Half of the air duct round a finned motor, on the side of its cable entries. Heights and widths are from the shaft axis, stations from the flange face.

- The rest of the duct joins it on the vertical plane through the axis, above and below.
- Fins: flat envelope at 71.2 to the side and below; corner fins reach 87.0 on the diagonals.
- Duct to run from about station 107 to behind the fan's screw heads at 420.
- Terminal box on top: 32 to this side, stations 105.5 to 203.5. Cable glands reach 55 out at height 78.5, 23 across.
- Signal socket on top: 25 square, centred at station 235.
- Supports: M5 threads on both diagonals at station 318, faces 88.3 from the axis.
- Carries part of a 0.6 kg fan at the rear.
- Duct at most 165 across.
- 2,500 a year.

Following the fins closely keeps the air between them, so the section is half an octagon, 148 mm across flats, about 1.3 mm clear of the fins. A full octagon would close round the press brake's tool. Half of one folds freely, with four 45° bends of 1.5 mm inside radius.

I take 1.52 mm DC01, laser cut: stiff enough over flats of 106 mm, weldable at the seams, and free of tooling at 2,500 a year. The length is 314 mm, which ends 1 mm behind the fan's screw heads.

The top is cut away over the first 101 mm and 5 mm down the upper facet, so that box and glands stand free. A notch, 16 mm wide on this half, runs on to 142 mm for the signal socket. The cowl can therefore slide off rearward with the box in place.

Two 6.6 mm holes in the facets take the M5 screws, with play for the welded shape.

The model, in CadQuery:

```python
"""Cowl right. z = 0 is its front edge, at station 107; +z runs rearward, +y up from the shaft axis, and this half lies at -x."""

import math
import cadquery as cq

COWL, COWL_CLIP, COWL_AT, COWL_L = 148, 21, 107, 314
SHEET_T, SHEET_R = 1.52, 1.5
WINDOW_L, WINDOW_EDGE = 101, 5  # the cut-out round the box reaches so far down the upper facets
NOTCH_L, NOTCH_W = 142, 32
COWL_SCREW_AT = 318
COWL_HOLE = 6.6
FACET_R = (COWL - COWL_CLIP) / math.sqrt(2)


def lean(length, degrees):
    """How far a slope of so many degrees runs sideways over a length."""
    return length * math.tan(math.radians(degrees))


def prism(points, length):
    """A closed outline, mirrored to this half's side and extruded rearward."""
    return cq.Workplane("XY").polyline([(side * x, y) for x, y in points]).close().extrude(length)


side = -1

out, flat = COWL / 2, COWL / 2 - COWL_CLIP
inside, inside_flat = out - SHEET_T, flat - lean(SHEET_T, 22.5)
outer = [(0, out), (flat, out), (out, flat), (out, -flat), (flat, -out), (0, -out)]
inner = [(0, inside), (inside_flat, inside), (inside, inside_flat), (inside, -inside_flat), (inside_flat, -inside), (0, -inside)]
edge = cq.Vector(flat, out) + cq.Vector(1, -1).normalized() * WINDOW_EDGE
window = [(0, out - 5), (edge.x - 5, out - 5), (edge.x - 3, edge.y - 3), (edge.x + 5, edge.y + 5), (0, out + 5)]

# the bends are every lengthwise edge but the two on the centre plane
cavity = prism(inner, COWL_L).edges("|Z").edges("not >X").fillet(SHEET_R)
half = prism(outer, COWL_L).edges("|Z").edges("not >X").fillet(SHEET_R + SHEET_T).cut(cavity)

half = half.cut(prism(window, WINDOW_L))
half = half.cut(
    cq.Workplane("XY", origin=(0, out, 0)).box(NOTCH_W, 4 * SHEET_T, NOTCH_L, centered=(True, True, False))
)

r = FACET_R / math.sqrt(2)
for s in (1, -1):
    facet = cq.Plane(origin=(side * r, s * r, COWL_SCREW_AT - COWL_AT), xDir=(0, 0, 1), normal=(side, s, 0))
    half = half.cut(cq.Workplane(facet).circle(COWL_HOLE / 2).extrude(2 * SHEET_T, both=True))

result = half
```
